Inside a door's 54 mm bore, this part joins a knob's sleeve to the square spindle and winds the return spring. Heights are from the door's face, minus going into the door. The sleeve, 19 to 22 mm across, has a shoulder at -3.5 mm and two opposite tabs, each 48 degrees wide, to be staked behind this part. The spindle is a 9 mm square tube with 1 mm corners. The spring's coil reaches 13 mm from the axis and down to -2.8 mm. Its two legs point opposite ways, square to the tabs, with their near sides 4.5 mm off the centre line, at 2.8 and -2.2 mm. Fixed lugs take the legs from 20.5 mm outward, and a washer lies at 3.5 mm. A service fork must pass in line with the tabs, between radii of 7.5 and 9.5 mm, 24 degrees wide. Torque reaches 13.5 N m. Yearly need: 600,000.

All 13.5 N m passes through a small square hole and two slots, so I stamp the plate from 2 mm 16MnCr5 and case-harden it. Each sleeve tab carries 13,500/(2 x 10.25) = 659 N on 1.5 x 2 mm, or 220 MPa.

The square hole is 9.15 mm, so the spindle can slide. The tab slots are widened inward to a radius of 7.5 mm for the fork, which still leaves at least 2.7 mm of metal beside the square hole.

Two feet are bent up to wind the spring. They stand 14.3 to 16.3 mm from the axis, between the coil and the fixed lugs, and end 0.1 mm below the washer. Each is 9 mm wide, so it touches its leg at rest. Turned one way, one foot carries its leg off while the other leg stays on its lug; turned the other way, they swap. The bend's 3 mm inside radius spares the hardened steel a sharp corner.

The model, in OpenSCAD:

```openscad
// Drive plate.

$fn = 96;
eps = 0.01;

PLAY = 0.1;
SLEEVE_R = 11;
SLEEVE_T = 1.5;
TAB_HALF = 24;
TAB_PLAY = 0.6;
BOSS_Z = 5;
LUG_HALF = 4.5;
WASHER_T = 1.5;

// drive plate
PLATE_R = 16;
PLATE_T = 2;
PLATE_Z = -5.5;
PLATE_BEND = 3;
FOOT_Y = 14.3;

SPINDLE_W = 9;
SPINDLE_CORNER = 1;
SPINDLE_PLAY = 0.15;

// ways for the service fork: inner radius and half angle
FORK_R = 7.5;
FORK_HALF = 12;

BORE_R = SLEEVE_R - SLEEVE_T;
PLATE_TOP = PLATE_Z + PLATE_T;
WASHER_Z = BOSS_Z - WASHER_T;

bend_y = FOOT_Y - PLATE_BEND;
through = [PLATE_Z - eps, PLATE_TOP + eps];
bend_z = PLATE_TOP + PLATE_BEND;

module sector(radii, heights, middle, half) {
    rotate([0, 0, middle - half])
        rotate_extrude(angle = 2 * half)
            translate([radii[0], heights[0]])
                square([radii[1] - radii[0], heights[1] - heights[0]]);
}

module spindle_hole() {
    width = SPINDLE_W + SPINDLE_PLAY;
    translate([0, 0, through[0]])
        linear_extrude(through[1] - through[0])
            offset(r = SPINDLE_CORNER)
                offset(delta = -SPINDLE_CORNER)
                    square(width, center = true);
}

module plate() {
    translate([0, 0, PLATE_Z])
        linear_extrude(PLATE_T)
            offset(r = 2)
                offset(delta = -2)
                    intersection() {
                        circle(r = PLATE_R);
                        square([2 * PLATE_R + 1, 2 * bend_y - 2], center = true);
                    }
}

function bend(r, angles) =
    [for (a = angles) [bend_y + r * cos(a), bend_z + r * sin(a)]];

// feet that carry the spring's legs
module foot() {
    step = 360 / $fn;
    rotate([90, 0, 90])
        linear_extrude(2 * LUG_HALF, center = true)
            polygon(concat(
                [[0, PLATE_Z]],
                bend(PLATE_BEND + PLATE_T, [-90 : step : 0]),
                [
                    [FOOT_Y + PLATE_T, WASHER_Z - PLAY],
                    [FOOT_Y, WASHER_Z - PLAY]
                ],
                bend(PLATE_BEND, [0 : -step : -90]),
                [[0, PLATE_TOP]]
            ));
}

difference() {
    union() {
        plate();
        foot();
        mirror([0, 1, 0]) foot();
    }

    spindle_hole();

    for (angle = [0, 180]) {
        // for the sleeve's tabs
        sector([BORE_R - 1, SLEEVE_R + PLAY], through, angle, TAB_HALF + TAB_PLAY);
        sector([FORK_R, BORE_R], through, angle, FORK_HALF);
    }
}
```
